A multirotor stands on four upright posts that pass through its hub. Below the hub a collar is clamped on each post, and this part passes the landing load from collar to hub and centres the post. Datum: the underside of the hub's lower plate.

- Post: 25 mm tube, pushed through from below.
- Plate: 4 mm thick, with a 28.2 mm hole round the post.
- Collar: 20 mm high, flat on top, with an M6 thread right through it, 21 mm from the post's axis.
- An M6 × 55 screw, its head on top of the plate, draws the collar up. It should hold at least 12 mm of thread and not stand out below.
- Load: 3 kN upward at touchdown.
- Wet grass and mud.
- 160 a year.

The tie screw sets the length. It has 51 mm left below the plate: a sleeve over 39 mm would leave too little thread, and one under 31 mm would let the screw poke out of the collar. I take 35 mm, which gives 16 mm of thread.

Outside it is 32 mm, a stock bar size that needs no turning there and passes the screw by 2 mm. On the plate it bears on a ring between 32 and 28.2 mm, 180 mm², so 3 kN makes 17 MPa. Aluminium 6061 is ample.

A 28 mm spigot on top, 3.5 mm high, drops into the hole and stays below the 4 mm plate's upper face. The bore is 25.1 mm, so the post slides through yet stands centred, and a 0.5 mm chamfer at the foot helps it in. The spigot is turned first, then the bar is drilled and bored from the foot.

The part in CadQuery (millimetres):

```python
"""Post sleeve. Its spigot centres the post in the lower plate. The hub stands on it, and a tie screw draws the collar up against its foot.
z = 0 is the foot; the underside of the plate, the brief's datum, lies at z = 35."""

import cadquery as cq

LEAD_IN = 0.5
POST_D = 25
SLEEVE_D, SLEEVE_BORE, SLEEVE_H, SLEEVE_SPIGOT = 32, POST_D + 0.1, 35, (28, 3.5)  # between the hub and each lower collar
SLEEVE_TOP = SLEEVE_H + SLEEVE_SPIGOT[1]
SLEEVE_OUTSIDE = [(SLEEVE_SPIGOT[0] / 2 - 0.3, SLEEVE_TOP), (SLEEVE_SPIGOT[0] / 2, SLEEVE_TOP - 0.3), (SLEEVE_SPIGOT[0] / 2, SLEEVE_H), (SLEEVE_D / 2, SLEEVE_H), (SLEEVE_D / 2, 0)]
SLEEVE_INSIDE = [(SLEEVE_BORE / 2 + LEAD_IN, 0), (SLEEVE_BORE / 2, LEAD_IN), (SLEEVE_BORE / 2, SLEEVE_TOP)]
profile = SLEEVE_OUTSIDE + SLEEVE_INSIDE

result = cq.Workplane("XZ").polyline(profile).close().revolve(360, (0, 0, 0), (0, 1, 0))
```
